Where an actuator's output shaft leaves the sealed case, it needs a bearing that a rubber ring can also seal against. Heights are from the case's underside. The cast aluminium base has an 18 mm bore from 8.5 to 19, with a 23 mm counterbore below it. On the base lies the gear frame, 3.5 mm thick, whose own 18 mm hole must be centred on the shaft. The output gear turns above, with its lower face at 23.4, and must clear the frame. The stainless shaft is 13.92 mm across and is pushed in from below with its sealing ring fitted; the ring ends up between 11 and 13. A 38 mm disc on the shaft has its top at 7.3. The gear pushes sideways with 106 N, and on an overrun the disc pushes up with 1,160 N. The shaft turns at about 57 rpm, greased. Yearly need: 2,000.

One bronze piece can bear the shaft, take the thrust, seal and centre the frame. Phosphor bronze runs well on stainless steel, and turning cuts seat, pilot and bore in one chucking, so they share an axis.

The seat is 18.04 mm, a 0.04 mm press in the base. Above the joint it drops to 17.95 mm, so the frame slips over it and is centred. The bush ends at 23.4, where the gear runs on its end face, 0.9 mm clear of the frame.

The bore is 14 mm, for 0.08 mm of play before pressing takes some of it. Above the ring the sideways load is 106 / (14 x 9.6) ≈ 0.8 MPa.

The flange, 22 mm across and 1 mm thick, stops the bush against the base and sits 0.2 mm above the disc. In an overrun it bears 1,160 / (π x (11² - 7.4²)) ≈ 5.6 MPa. The bore opens to 14.8 mm at the bottom, so that the ring is squeezed in gradually and not cut.

The model, in OpenSCAD:

```openscad
// Lower bush. Pressed into the base from below; its upper end centres the gear frame.

$fn = 96;

BASE_H = 19;
WELL_H = 8.5;
JOURNAL_D = 14;
OUTPUT_GEAR_Z = 23.4;
PILOT_PLAY = 0.05;
BUSH_D = 18;
BUSH_FLANGE = 22;
BUSH_LIP = 1;
BUSH_GRIP = 0.04;

low = WELL_H - BUSH_LIP;
bore = JOURNAL_D / 2;
seat = (BUSH_D + BUSH_GRIP) / 2;
pilot = (BUSH_D - PILOT_PLAY) / 2;

rotate_extrude()
    polygon([
        [bore + 0.4, low],
        [BUSH_FLANGE / 2, low],
        [BUSH_FLANGE / 2, WELL_H],
        [seat, WELL_H],
        [seat, BASE_H - 0.5],
        [pilot, BASE_H - 0.2],
        [pilot, OUTPUT_GEAR_Z - 0.3],
        [pilot - 0.3, OUTPUT_GEAR_Z],
        [bore, OUTPUT_GEAR_Z],
        [bore, low + 1.1]
    ]);
```
